- Wall between a band saw's drive wheel and its cutting area. It keeps hands and chips out, but lets an endless band through and out again.
- Datum: front face of the frame's back plate (depth 0) and the wheel's axis (height 0). The plate leans back 30°.
- Wheel: 265 mm radius. The column sleeve and a box beam end 307 mm from its axis, on the cutting side.
- Wheel side: two ribs, 60 deep and 20 thick, meet the wall at heights ±165.
- Cover: its face closes at depth 166 on a 2 mm rubber strip; inside it is free from height -312 to 469. Its shutter narrows the band's openings.
- Upper run: 41 mm wide, depth 69.5 to 110.5, height 261. Columns stand before it, so it leaves plumb upward.
- Lower run, half twisted: from depth 73, height -272, to 107, -250. It leaves forward.
- Coolant; 300 a year.

An endless band can't be threaded through a closed hole, so both openings run out to the wall's front edge.

The upper one is a gate. Its sill lies at height 249, about 11 mm under the band, and is 54 mm wide. Because the plate leans back 30°, the gate's sides lean forward by the same angle and stand plumb; the band lifts straight up behind the columns, with over 5 mm free on each side. A gate square to the plate would trap it.

The lower opening is a slot 36 mm high at the front. Its upper edge slopes down toward the back, along the twisted band, and leaves over 5 mm round it.

The wall is laser-cut from 6 mm S235 and welded to plate, beam, sleeve and ribs. It is 164 mm deep, which leaves room for the rubber strip, and 773 mm high, 4 mm short of the cover at both ends. It clears the wheel by 36 mm.

The model, in CadQuery:

```python
"""Inner wall. y, or w, is the depth from the back plate's rear face, 15 behind the brief's datum; z, or v, is the height from the wheel's axis. x = 0 is the wheel's side."""

import math
import cadquery as cq

BAND_T = 1.3
WHEEL_D = 520
BAND_R = (WHEEL_D + BAND_T) / 2
LEAN = 30
PLATE_T = 15
FRAME_TOP = 465
FRAME_LOW = -308
INNER_WALL_T = 6
GATE_W, GATE_V = (71, 125), (BAND_R - 12, BAND_R + 7)  # the band's upper run lifts straight up out of this gate, behind the columns
LOWER_SLOTS = {"drive": [(78, -279), (78, -271), (118, -243)], "idler": [(80, -298), (80, -271), (118, -243), (134, -226)]}  # w and v
COVER_DEPTH = 181
BUFFER_T = 2


def up_gate(w, to):
    """The point at w = to of the plumb line through w on the gate's sill."""
    return to, GATE_V[0] + (to - w) / math.tan(math.radians(LEAN))


side = "drive"

slot, past = LOWER_SLOTS[side], COVER_DEPTH + 10

wall = cq.Workplane("XY", origin=(0, PLATE_T, FRAME_LOW)).box(
    INNER_WALL_T, COVER_DEPTH - BUFFER_T - PLATE_T, FRAME_TOP - FRAME_LOW, centered=False
)

gate_cut = (
    cq.Workplane("YZ")
    .polyline([*[(w, GATE_V[0]) for w in GATE_W], *[up_gate(w, past) for w in GATE_W[::-1]]])
    .close()
    .extrude(INNER_WALL_T)
)
slot_cut = (
    cq.Workplane("YZ")
    .polyline([(past, slot[0][1]), *slot, (past, slot[-1][1])])
    .close()
    .extrude(INNER_WALL_T)
)

gate_corners = cq.selectors.BoxSelector(
    (0, GATE_W[0] - 1, GATE_V[0] - 1), (INNER_WALL_T, GATE_W[1] + 1, GATE_V[0] + 1)
)
slot_corners = cq.selectors.BoxSelector(
    (0, slot[0][0] - 1, slot[0][1] - 1), (INNER_WALL_T, slot[-1][0] + 1, slot[-1][1] + 1)
)

result = (
    wall.cut(gate_cut)
    .cut(slot_cut)
    .edges("|X")
    .edges(gate_corners)
    .fillet(3)
    .edges("|X")
    .edges(slot_corners)
    .fillet(4)
)
```
